- The link between body and forearm of a toy robot; it turns on both and keeps its pose by friction.
- Datum: shoulder axis (upright), midway between the lugs; x rear, z up, mm.
- Body, ABS: lugs 4.3 apart, squeezed by a screw; post 4.3 to 4.45 diameter. In the lower lug a pocket 1.95 deep, radius 3.6 to 6.5, behind the axis, lets a 2.4 wide block swing 20° each way.
- Forearm, ABS: cross axis at x −8.2; journal 3.8; pads 5.8 diameter, 3.4 apart, squeezed by a screw; opening 4.5 wide behind them. Inside, its roof and floor lie 5.8 from the axis at 4.3 ahead of it, and 5.05 at 6.3 ahead.
- Elbow travel: 2° below level to 30° above.
- Load: 10 N, down or sideways, 18.2 ahead of the elbow.
- 400,000 a year, indoors.

Both neighbours are ABS and rub under clamp load, so this piece is acetal, which slides on ABS without seizing.

The barrel is 9.4 mm across and fills the 4.3 mm gap, with a 4.6 mm bore. A finger 2.4 mm wide drops 1.8 mm into the pocket. A sideways push puts 10 × 26.4/5.05 = 52 N on it, and about 21 MPa in bending at its root.

Forward runs a blade 3.4 mm thick and 4.0 mm high, ending in a 6.2 mm eye. Just behind the pads it sees 10 × 21.1 = 211 N mm, or 27 MPa; from there to the barrel it thickens to 4.2 mm. Two horns, 2.5 mm thick, meet the forearm's roof and floor at the ends of travel. These slope, so their push passes about 3.2 mm from the elbow axis: 10 × 18.2/3.2 = 57 N.

The mould parts through the middle of the blade, and a slide forms the upright bore.

CAD program (FreeCAD, mm):

```python
"""Shoulder barrel. Turns on the torso's post, as far as its finger lets it. Its blade reaches into the forearm, where two horns end the elbow's travel."""

import FreeCAD as App
import Part
from FreeCAD import Vector
from math import cos, hypot, radians, sin

PLAY = 0.15
BARREL_R = 4.7
BARREL_H = 4.3
POST_D = 4.4
FINGER_IN = 3.9
FINGER_R = 6.2
FINGER_W = 2.4
FINGER_DROP = 1.8
ELBOW, ELBOW_DROOP, ELBOW_LIFT = 8.2, 2, 32
JOURNAL_D = 3.8
EYE_R = 3.1
BLADE = 1.7
HORN = 1.25
HORN_X = (-4.3, -6.3)
BLADE_ROOT, PAD_D = 2.1, 5.8  # half thickness of the blade behind the forearm's friction pads
FOREARM = [(-13, 3.9), (-2.5, 7.7), (3, 2.4)]  # x from the elbow, half height
ARM_WALL = 1.2
UP = Vector(0, 0, 1)
DOWN = Vector(0, 0, -1)
RIGHT = Vector(0, 1, 0)


def turned(point, angle):
    a = radians(angle)
    return point[0] * cos(a) - point[1] * sin(a), point[0] * sin(a) + point[1] * cos(a)


(x0, z0), (x1, z1) = FOREARM[:2]
slope = (z1 - z0) / (x1 - x0)
land = [(x, z0 + slope * (x - x0) - ARM_WALL * hypot(1, slope) - 0.03) for x in HORN_X]

barrel = Part.makeCylinder(BARREL_R, BARREL_H - 2 * 0.12, Vector(0, 0, 0.12 - BARREL_H / 2), UP)
bottom = Part.makeCone(3.4, BARREL_R, 0.12, Vector(0, 0, -BARREL_H / 2), UP)
top = Part.makeCone(BARREL_R, 3.4, 0.12, Vector(0, 0, BARREL_H / 2 - 0.12), UP)

# the blade
blade_h = BARREL_H - 2 * PLAY
eye = Part.makeCylinder(EYE_R, 2 * BLADE, Vector(-ELBOW, -BLADE, 0), RIGHT)
blade = Part.makeBox(ELBOW - 3, 2 * BLADE, blade_h, Vector(-ELBOW, -BLADE, -blade_h / 2))

# its root
root = Part.makeBox(3, 2 * BLADE_ROOT, blade_h, Vector(-BARREL_R + 0.2 - 1.5, -BLADE_ROOT, -blade_h / 2))
root = root.cut(Part.makeCylinder(PAD_D / 2 + PLAY, 2 * BLADE_ROOT + 2, Vector(-ELBOW, -BLADE_ROOT - 1, 0), RIGHT))

# the horns
outline = [turned(at, ELBOW_DROOP) for at in land]
outline += [turned((x, -z), ELBOW_DROOP - ELBOW_LIFT) for x, z in land[::-1]]
outline += [(-1, -2.2), (-0.6, 2.9)]
points = [Vector(x - ELBOW, -HORN, z) for x, z in outline]
horns = Part.Face(Part.makePolygon(points + points[:1])).extrude(Vector(0, 2 * HORN, 0))

finger = Part.makeBox(FINGER_R - FINGER_IN, FINGER_W, BARREL_H / 2 + FINGER_DROP + 1.2, Vector(FINGER_IN, -FINGER_W / 2, -BARREL_H / 2 - FINGER_DROP))

barrel = barrel.multiFuse([bottom, top, eye, blade, root, horns, finger]).removeSplitter()

barrel = barrel.cut(Part.makeCylinder(POST_D / 2 + 0.1, BARREL_H, Vector(0, 0, -BARREL_H / 2), UP))
barrel = barrel.cut(Part.makeCylinder(JOURNAL_D / 2 + 0.1, 2 * BLADE, Vector(-ELBOW, -BLADE, 0), RIGHT))
barrel = barrel.cut(Part.makeCone(POST_D / 2 + 0.4, POST_D / 2 + 0.1, 0.3, Vector(0, 0, BARREL_H / 2), DOWN))

result = barrel.removeSplitter()
Part.show(result)
```
